When a serving robot backs onto its charging station, two sprung pins press on two contacts at its rear. This is one of them.

- It carries 5 A at up to 30 V.
- The robot may stop up to 20 mm to either side and 2 mm high or low.
- It lies on a 2 mm plastic panel with two 3.4 mm holes, 52 mm apart on the contact's long centreline. M3 ring terminals are fastened behind the panel.
- The second contact's centreline runs parallel, 14 mm away. The two must never be bridged by a pin.
- Nothing may stand proud where the pins slide.
- The floor is mopped daily. 3,000 a year.

A flat strip gives the pins a long landing. I make it 66 × 8 mm, from 1.5 mm brass. The two fixings sit 26 mm either side of the middle, so the 20 mm docking error stays between them. The width allows the 2 mm error in height and leaves 6 mm of plastic between the neighbouring strips.

Current is no problem: 5 A through 12 mm² is about 0.4 A/mm².

The strip has two 3 mm holes for self-clinching studs, whose heads lie flush. The holes' centres are only 4 mm from the long edges, and an M3 stud normally needs about 5.6 mm: pressed in freely, it would bulge the edge and hold less well. So the strip lies in a close-fitting steel nest that backs both long edges while the studs are pressed in. One side of the nest closes on the strip, to take up the cutting tolerance, and the nest is 1.3 mm deep, which leaves the face 0.2 mm proud for the punch. The studs pass through the panel and serve as both fixing and terminal, so nothing stands in the pins' way. Laser cutting suits so small a blank. Tumbling takes off the burr, the corners have a 2 mm radius, and nickel plating keeps the face clean under wet mopping.

The part in CadQuery (millimetres):

```python
"""Dock contact. Two flush studs are clinched into it, and bolt it to the panel."""

import cadquery as cq

SIDES = (-1, 1)
STUD_D = 3  # self-clinching studs, and their holes
CONTACT_L = 66


def on_both(points, x=0, y=0):
    """Hole places about (x, y), and their mirror images."""
    return [(side * (x + a), y + b) for side in SIDES for a, b in points]


CONTACT_T, CONTACT_W, CONTACT_STUDS = 1.5, 8, on_both([(26, 0)])  # a nest backs the long edges while the studs are pressed in

contact = (
    cq.Workplane("XY")
    .box(CONTACT_L, CONTACT_W, CONTACT_T, centered=(True, True, False))
    .edges("|Z")
    .fillet(2)
    .faces(">Z")
    .workplane(origin=(0, 0, CONTACT_T))
    .pushPoints(CONTACT_STUDS)
    .hole(STUD_D)
)

result = contact
```
